Under a drone run two payload rails. The part joins them and carries a shelf from which the payload hangs.

Datum: midway between the rails, at the height of their axes.

- Rails: round, 12.7 mm, at ±75. The part must slide along them for adjustment, then be locked; it can be reached from below.
- Shelf: its underside is 6 mm above the datum, held by M3 screws at ±48.
- Load: 110 N down in a hard landing, shared by the two shelf screws' places.
- Outdoors, on a weight-critical aircraft.
- Quantity: 200 a year.

A flat bar with an eye at each end does the whole job, so I cut it from aluminium plate by laser. The eyes are 21 mm across with a 12.9 mm bore: 0.1 mm of play all round lets them slide on the rails. An M3 set screw in the bottom of each eye locks the place.

The bar between them is 12 mm high, which puts its top edge at the shelf's 6 mm. Each shelf screw brings 55 N, 27 mm from the rail's axis, or 1.5 N m. At the weakest section, through the tapped hole, that is about 16 MPa.

So strength doesn't set the thickness; the threads do. They are tapped into the plate's edge. In 6.35 mm plate an M3 thread keeps 1.7 mm of metal on each side, and in 4.76 mm plate it would keep under 0.9 mm.

Radii of 3 mm ease the corners between bar and eyes.

The part in CadQuery (millimetres):

```python
"""Cross bar, drawn lying flat from the datum: y is up, and z runs along the rails from one face of the plate."""

import cadquery as cq

PITCH = {3: 0.5, 4: 0.7, 5: 0.8, 6: 1.0}
HANGER_AT = (75, 64)
RAIL_D = 12.7
EYE = 21
CROSS_T = 6.35
CROSS_H = 12
SHELF_SCREW = 48

eyes = [(HANGER_AT[0], 0), (-HANGER_AT[0], 0)]
shelf_taps = [(SHELF_SCREW, 0), (-SHELF_SCREW, 0)]
hanger_depth = EYE / 2 - RAIL_D / 2 + 1

bar = (
    cq.Workplane("XY")
    .rect(2 * HANGER_AT[0], CROSS_H)
    .extrude(CROSS_T)
    .union(cq.Workplane("XY").pushPoints(eyes).circle(EYE / 2).extrude(CROSS_T))
)

# Fillets where the bar runs into its eyes
bar = (
    bar.edges("|Z")
    .filter(lambda e: abs(abs(e.Center().y) - CROSS_H / 2) < 0.01)
    .fillet(3)
)

bar = bar.cut(
    cq.Workplane("XY").pushPoints(eyes).circle(RAIL_D / 2 + 0.1).extrude(CROSS_T)
)

# Shelf screws: threads and their tapping drills, down from the top edge
top = cq.Workplane("XZ", origin=(0, CROSS_H / 2, CROSS_T / 2))
bar = bar.cut(top.pushPoints(shelf_taps).circle(3 / 2).extrude(6))
bar = bar.cut(
    top.pushPoints(shelf_taps).circle((3 - PITCH[3]) / 2).extrude(6 + 3 * PITCH[3])
)

# Set screws, from below into the eyes
bar = bar.cut(
    cq.Workplane("XZ", origin=(0, -EYE / 2 + hanger_depth, CROSS_T / 2))
    .pushPoints(eyes)
    .circle(3 / 2)
    .extrude(hanger_depth + 0.5)
)

result = bar
```
